In a fishing reel's line alarm, a small pawl clicks over a toothed wheel. One spring must centre the pawl after each tooth and also hold its button on or off.

Datum: the spool axis, with x through the pawl. The pawl's pivot sits at x = 22.5 mm when off and 20.5 mm when on. Measured from the pivot toward the axis, the pawl is 1.7 mm wide at 3.4 mm, 2.5 mm at 4.1 mm and 1.4 mm at 5.4 mm. It lies on the end wall's floor and swings up to 25° each way.

Two M2 tapped holes lie opposite, at 18.5 mm radius, 172.5° and 187.5°. With the drag off, screw heads on the spool sweep out to 13.6 mm radius, 0.9 mm above the floor. The wheel sweeps out to 15 mm, 2.5 mm up.

Sliding the button should take 2 to 4 N. Salt spray; 1,200 a year.

Centring needs equal pushes from both sides, so the spring is an open ring with a tip on each side of the pawl. It is laser-cut from 0.8 mm spring-hard 301 stainless sheet and tumbled to take off the sharp edges. A lug opposite the gap takes both screws.

The ring's mean radius is 17.2 mm. This puts the tips beside the pawl's nose when it is off and at its narrow neck when it is on. The wide crest between them has to be pushed past, and that holds the button.

The gap is 1.0 mm, narrower than the pawl at either place, so the tips always press. The ring is 1.6 mm wide, which gives each tip about 2.8 N/mm. The crest spreads each tip by 0.75 mm, for about 2.1 N and some 210 MPa at the root. The teeth load the ring harder: a pawl swung 25° while on spreads one tip by up to 2.4 mm, for at most about 6.6 N and 660 MPa. Spring-hard 301 yields at about 1,000 MPa or more, so the ring keeps its shape, but this load comes with every click, and the fatigue life of the laser-cut edges still has to be tested. The sliding force that results still has to be tested.

CAD program (FreeCAD, mm):

```python
"""Ring spring. Its round tips are drawn 0.2 into the pawl's nose."""

import FreeCAD as App
import Part
from FreeCAD import Vector
from math import cos, degrees, radians, sin

RING_R, RING_W, RING_T, RING_TIP, RING_SCREW_R, RING_SCREWS = 17.2, 1.6, 0.8, 1.3, 18.5, (172.5, 187.5)


def polar(r, angle, along=0):
    a = radians(angle)
    return Vector(r * cos(a) - along * sin(a), r * sin(a) + along * cos(a), 0)


def slot_arc(r, start, end, width):
    mid, h = (start + end) / 2, width / 2
    arcs = [
        Part.Arc(polar(r + h, start), polar(r + h, mid), polar(r + h, end)),
        Part.Arc(polar(r + h, end), polar(r, end, h), polar(r - h, end)),
        Part.Arc(polar(r - h, end), polar(r - h, mid), polar(r - h, start)),
        Part.Arc(polar(r - h, start), polar(r, start, -h), polar(r + h, start)),
    ]
    return Part.Face(Part.Wire([arc.toShape() for arc in arcs]))


gap = degrees(RING_TIP / RING_R)
screws = [Part.makeCylinder(1.1, RING_T, polar(RING_SCREW_R, a)) for a in RING_SCREWS]
ring = slot_arc(RING_R, gap, 360 - gap, RING_W).extrude(Vector(0, 0, RING_T))
pad = slot_arc(RING_SCREW_R, RING_SCREWS[0], RING_SCREWS[1], 4.6).extrude(Vector(0, 0, RING_T))
spring = ring.fuse(pad).cut(screws).removeSplitter()

result = spring
Part.show(result)
```
